- Holds the magnetic read head that measures a screen's angle in steps of 0.01°.
- Datum: the flat back of the fixed bezel, and the screen's axis.
- Read head: 28 mm long, 10 mm thick, 15 g. Its mounting face is parallel to the bezel and 17 mm behind it. Two M3 threads, 16 mm apart along the rim, lie 206 mm from the axis.
- The head's gap to a magnetic band of 191 mm radius is 0.5 mm, and must be settable between 0.1 and 1 mm.
- Bezel: two M3 threads, 54 mm apart, in line with the head's two threads and centred on them.
- Room: a window 72 mm long in a plate behind the bezel, reaching from 187 to 217 mm from the axis. The screen's rim turns at 196 mm.
- The head must not shift along the band.
- One a machine; 200 a year.

The head has to sit 17 mm behind the bezel, beyond a plate with a window in it. A hat section in 1.5 mm DC01 sheet bridges that distance in one piece, cut by laser and bent, feet first.

One angle step is only 191 × 0.01 × π/180 = 0.033 mm along the band. The bracket therefore stands on a foot at each end of the head, not on one side, which keeps it from tipping in that direction.

The foot holes are slots, 6 mm long and both parallel to the radius through the head's middle. An M3 screw can move 1.5 mm each way in them, which covers the whole range of the gap. Across the slots the fit is close, at 3.4 mm.

At 16 mm wide, the bracket stays 2 mm clear of the turning rim. It is 66 mm long and so goes through the 72 mm window. The head is screwed on first, because its screws face the bezel.

CAD program (FreeCAD, mm):

```python
"""Encoder bracket.

The origin is 22 mm behind the bezel's back and 206 mm from the screen's axis, halfway between the feet.
X points away from the axis, Y along the rim and Z toward the bezel.
"""

import FreeCAD as App
import Part
from FreeCAD import Vector
import math

X, Z = Vector(1, 0, 0), Vector(0, 0, 1)


def both(half, middle=0):
    return (middle - half, middle + half)


CLEAR = {3: 3.4, 4: 4.5, 5: 5.5, 6: 6.6, 8: 9, 10: 11}
SKIN = 1.5
PLATE = 10
BAND_Z = (-34.5, -29.5)
ENCODER_SIZE = (20, 28, 10)
ENCODER_Z = sum(BAND_Z) / 2
ENCODER_FEET = [Vector(0, y, -PLATE - ENCODER_Z - SKIN) for y in both(27)]
ENCODER_SCREWS = [Vector(0, y, ENCODER_SIZE[2] / 2 + SKIN) for y in both(8)]


def outline(points, x):
    """A face across X through corners (y, z), or (y, z, radius) where they are rounded."""
    corners = [Vector(x, p[0], p[1]) for p in points]
    ends, arcs = [], []
    for i, point in enumerate(points):
        corner = corners[i]
        if len(point) == 2:
            ends.append((corner, corner))
            arcs.append(None)
            continue
        radius = point[2]
        back = (corners[i - 1] - corner).normalize()
        ahead = (corners[(i + 1) % len(corners)] - corner).normalize()
        half = back.getAngle(ahead) / 2
        start = corner + back * (radius / math.tan(half))
        end = corner + ahead * (radius / math.tan(half))
        middle = corner + (back + ahead).normalize() * (radius / math.sin(half) - radius)
        ends.append((start, end))
        arcs.append(Part.Arc(start, middle, end).toShape())
    edges = []
    for i, arc in enumerate(arcs):
        if arc:
            edges.append(arc)
        edges.append(Part.LineSegment(ends[i][1], ends[(i + 1) % len(ends)][0]).toShape())
    return Part.Face(Part.Wire(edges))


def folded(line, t, radius=None):
    """The section of a sheet along its middle line; the inside radius is one thickness, if not given."""
    radius = radius or t
    ways = [(Vector(*b, 0) - Vector(*a, 0)).normalize() for a, b in zip(line, line[1:])]
    left, right = [], []
    for point, before, after in zip(line, ways[:1] + ways, ways + ways[-1:]):
        mitre = Z.cross(before + after) * (t / 2 / (1 + before.dot(after)))
        turn = before.cross(after).z
        for side, s in ((left, 1), (right, -1)):
            corner = Vector(*point, 0) + mitre * s
            side.append((corner.x, corner.y, radius if turn * s > 0 else radius + t)[:3 if abs(turn) > 1e-6 else 2])
    return left + right[::-1]


def slot(place, length, width, height):
    """A slot along X, from place upwards."""
    r, h = width / 2, (length - width) / 2
    a, b = place + Vector(-h, -r, 0), place + Vector(h, -r, 0)
    c, d = place + Vector(h, r, 0), place + Vector(-h, r, 0)
    wire = Part.Wire([
        Part.LineSegment(a, b).toShape(),
        Part.Arc(b, place + Vector(h + r, 0, 0), c).toShape(),
        Part.LineSegment(c, d).toShape(),
        Part.Arc(d, place + Vector(-h - r, 0, 0), a).toShape(),
    ])
    return Part.Face(wire).extrude(Z * height)


foot, top = ENCODER_FEET[0].z + SKIN / 2, ENCODER_SCREWS[0].z - SKIN / 2
section = folded([(-33, foot), (-17, foot), (-17, top), (17, top), (17, foot), (33, foot)], SKIN)
part = outline(section, -8).extrude(X * 16)
slots = [slot(place, 6, CLEAR[3], SKIN) for place in ENCODER_FEET]
holes = [Part.makeCylinder(CLEAR[3] / 2, SKIN, place - Z * SKIN) for place in ENCODER_SCREWS]
for tool in slots + holes:
    part = part.cut(tool)

result = part
Part.show(result)
```
